The lower front corner of a painted steel post in an electrical cabinet has a square edge, close to where people handle cables. Cover that edge.

Taking the corner's lower end as datum:
- the post's front and side faces meet at 90°;
- cover the edge from the bottom to at least 300 up;
- on the front face, an M16 nut on a washer 30 across sits 30 in from the edge and 221 up. A socket must still fit over it;
- no new holes in the post;
- the guard should not conduct.

Build rate: 150 a year.

A thin angle laid over the corner covers the edge, and pultruded GRP is sold as angle, does not conduct and can be bonded on, so the post needs no holes. I saw it to 315.

It is 3 thick. The wide leg reaches 31 in over the front face and gives most of the bonding area. The lip covers 10 of the side face.

The wide leg would run under the clamp nut's washer, which covers 15 to 45 from the edge. A notch of R20 about the nut's axis leaves 5 mm round the washer for a socket. It also leaves a strip 10 wide beside the corner, so the edge stays covered past the nut and the guard remains one piece.

The model, in FreeCAD:

```python
"""Notched corner guard."""

import FreeCAD as App
import Part
from FreeCAD import Vector

SKID = 89
FOOT_T = 9.5
BASE_Z = SKID + FOOT_T
FRAME_X = 524
LOW_STUD_Z = 319.5
HIGH_STUD_Z = 1538
STUDS = [(x, LOW_STUD_Z) for x in (390, 442, 494)] + [(x, HIGH_STUD_Z) for x in (416, 475)]
CORNER = 34
CORNER_LIP = 13
CORNER_T = 3
CORNER_L = 315
NUT_NOTCH_R, NUT_NOTCH_AT = 20, (STUDS[2][0] - FRAME_X, LOW_STUD_Z - BASE_Z)  # clears the outer clamp nut

notched = True

leg = Part.makeBox(CORNER, CORNER_T, CORNER_L, Vector(CORNER_T - CORNER, -CORNER_T, 0))
lip = Part.makeBox(CORNER_T, CORNER_LIP, CORNER_L, Vector(0, -CORNER_T, 0))
p = leg.fuse(lip).removeSplitter()
if notched:
    x, z = NUT_NOTCH_AT
    p = p.cut(Part.makeCylinder(NUT_NOTCH_R, CORNER_T, Vector(x, 0, z), Vector(0, -1, 0)))

result = p
Part.show(result)
```
